A server network card has two hot chips and no fan. This part cools both.

Datum: midway between the chips, on top of their thermal pads; x across the card, y towards the contact end, z up; mm.

- Pads: 11 x 11 at x ±12, 1.9 W each.
- Air: 55 °C, 0.76 m/s, arriving from +y. A jack 58 wide stands 33.7 away at −y and blocks the middle, so air leaves past its sides.
- Base to stay below 95 °C.
- Held by four 3 mm push pins at x ±22, y ±14. Head undersides are at z 8.2, heads 6 across. Springs 5 across sit under them and need 5.5 to 6.5 of length.
- Height: up to z 9.6. Nearest guide strip: 33 from the datum.
- Mass: under 20 g.
- 200,000 a year.

Air reaches this sink from one end and has to leave sideways, so the fins must be open in both directions. I extrude a finned bar in aluminium 6063, saw it into 50 mm lengths and cross-cut the fins. Black anodising finishes it. The same shape in copper would weigh 46 g; this is about 14 g.

The extruded fins are 1 mm thick and 7 mm high with 2.3 mm gaps, about as deep as an extrusion die likes. They lie across the air. Fourteen sawn cuts, 1.75 mm wide, run along it.

The 2 mm base leaves 6.2 mm for the pin springs. Two by two fins are milled away at each corner to clear springs and pin heads, and 3.2 mm holes pass the pins.

That leaves 149 fins and about 73 cm². At an assumed 25 W/m²K, 3.8 W gives 21 K, so the base runs near 76 °C. This needs a test.

The model, in FreeCAD:

```python
"""Heat sink."""

import FreeCAD as App
import Part
from FreeCAD import Vector

MOUNT_HOLE_D = 3.2  # for the push pins
SINK_W = 50
SINK_L = 34
SINK_BASE = 2
FIN_T, FIN_H, FIN_ROWS, FIN_W, FIN_COLUMNS = 1, 7, 11, 1.7, 15
ROW_PITCH, COLUMN_PITCH = (SINK_L - FIN_T) / (FIN_ROWS - 1), (SINK_W - FIN_W) / (FIN_COLUMNS - 1)
PIN_SPAN = (44, 28)

base = Part.makeBox(SINK_W, SINK_L, SINK_BASE, Vector(-SINK_W / 2, -SINK_L / 2, 0))
for x in (-PIN_SPAN[0] / 2, PIN_SPAN[0] / 2):
    for y in (-PIN_SPAN[1] / 2, PIN_SPAN[1] / 2):
        base = base.cut(Part.makeCylinder(MOUNT_HOLE_D / 2, SINK_BASE + 2, Vector(x, y, -1)))

# two by two fins give way to each spring
fin_points = [
    ((i - (FIN_COLUMNS - 1) / 2) * COLUMN_PITCH, (j - (FIN_ROWS - 1) / 2) * ROW_PITCH)
    for i in range(FIN_COLUMNS)
    for j in range(FIN_ROWS)
    if 2 <= i < FIN_COLUMNS - 2 or 2 <= j < FIN_ROWS - 2
]
fins = [
    Part.makeBox(FIN_W, FIN_T, FIN_H, Vector(x - FIN_W / 2, y - FIN_T / 2, SINK_BASE))
    for x, y in fin_points
]

result = base.multiFuse(fins).removeSplitter()
Part.show(result)
```
